This part joins a horizontal cross bar to a vertical sliding ram that carries a cutting torch. Datum: the point where their axes cross.

- Bar: 16 mm, ending 16 mm short of the ram's axis, with an M5 thread from above at 50 mm.
- Ram: 15.96 mm, slides 25 mm. Its larger head must be stopped 12 mm below the datum.
- Cap over the ram: M20 x 1, reaching 5 mm down from a seat 12 mm above the datum.
- Play adjuster: M12 x 1 screw, square to both axes, 4 mm below the datum. It bears on a flat of the ram, and a 4 mm lock nut sits outside on the screw, which ends 21 mm from the ram's axis.
- Load: 20 N, hung 61 mm to the side of the ram opposite the adjuster.
- Toward the carriage there are 64 mm of room from the ram's axis.
- Heat and spatter. 1,500 a year.

The interfaces are round holes and flat faces on square axes, so a plain block serves: 6061 sawn from flat bar and milled, 70 mm long and 24 mm high.

It is 27 mm wide, with the extra 3 mm on the adjuster's side. That gives the M12 x 1 screw 7 mm of wall for its thread before it reaches the ram. The ram's bore and the cap's thread are cut in one set-up, so the cap stands true to the ram.

Below the cap's recess 16 mm of bore guide the ram, and the adjuster presses at the middle of that length. The underside, 12 mm below the datum, is the ram's upper stop.

The bar enters a blind reamed hole 43 mm deep, 1 mm more than it needs. The M5 screw holds it against turning: 20 N x 61 mm at an 8 mm radius is about 150 N.

The part in CadQuery (millimetres):

```python
"""Torch arm."""

import math
import cadquery as cq

CLEAR = {3: 3.4, 4: 4.5, 5: 5.5, 6: 6.6, 8: 9}
LEAD = 0.5  # chamfer that leads into a bore

BAR_Z = 69
BAR_D = 16
BAR_Y = (-94, 104)
KEY_WALL = 15
ARM_SCREW_Y = -60
TORCH_Y = -110
ARM_SIZE, ARM_L, ARM_R = 24, 70, 1  # its front wall is 3 thicker, to give the gib screw its thread
RAM_D = 16
GIB_Z = 65
GIB_D = 12
CAP_D, CAP_CORE_D, CAP_TAP, CAP_DEPTH = 20, 19, 6, 8

BAR_MOUTH = ARM_L - ARM_SIZE / 2
BAR_END = BAR_Y[0] - TORCH_Y - 1
BAR_R = BAR_D / 2
BAR_CORE = BAR_R - 0.25  # a large reamer stops short of its drill's depth

# The bar's blind bore, with its lead and the drill's point
bar_bore = (
    cq.Workplane("XY")
    .polyline([
        (0, BAR_MOUTH),
        (BAR_R + LEAD, BAR_MOUTH),
        (BAR_R, BAR_MOUTH - LEAD),
        (BAR_R, BAR_END + 0.5),
        (BAR_CORE, BAR_END + 0.5),
        (BAR_CORE, BAR_END),
        (0, BAR_END - BAR_CORE / math.tan(math.radians(59))),
    ])
    .close()
    .revolve(360, (0, 0, 0), (0, 1, 0))
)

arm = (
    cq.Workplane("XY")
    .box(KEY_WALL + ARM_SIZE / 2, ARM_L, ARM_SIZE, centered=(False, False, True))
    .translate((-KEY_WALL, -ARM_SIZE / 2, 0))
    .edges("|Y")
    .fillet(ARM_R)
    .cut(bar_bore)
)

# Ram bore and arm screw
arm = (
    arm.faces(">Z")
    .workplane(origin=(0, 0, ARM_SIZE / 2))
    .hole(RAM_D)
    .faces(">Z")
    .workplane(origin=(0, ARM_SCREW_Y - TORCH_Y, ARM_SIZE / 2))
    .hole(CLEAR[5], 5)
)

# Gib screw, into the ram bore
arm = (
    arm.faces("<X")
    .workplane(origin=(-KEY_WALL, 0, GIB_Z - BAR_Z))
    .hole(GIB_D, 10)
)

# Cap socket
arm = (
    arm.faces(">Z")
    .workplane(origin=(0, 0, ARM_SIZE / 2))
    .hole(CAP_CORE_D, CAP_DEPTH)
    .faces(">Z")
    .workplane(origin=(0, 0, ARM_SIZE / 2))
    .hole(CAP_D, CAP_TAP)
)

result = arm
```
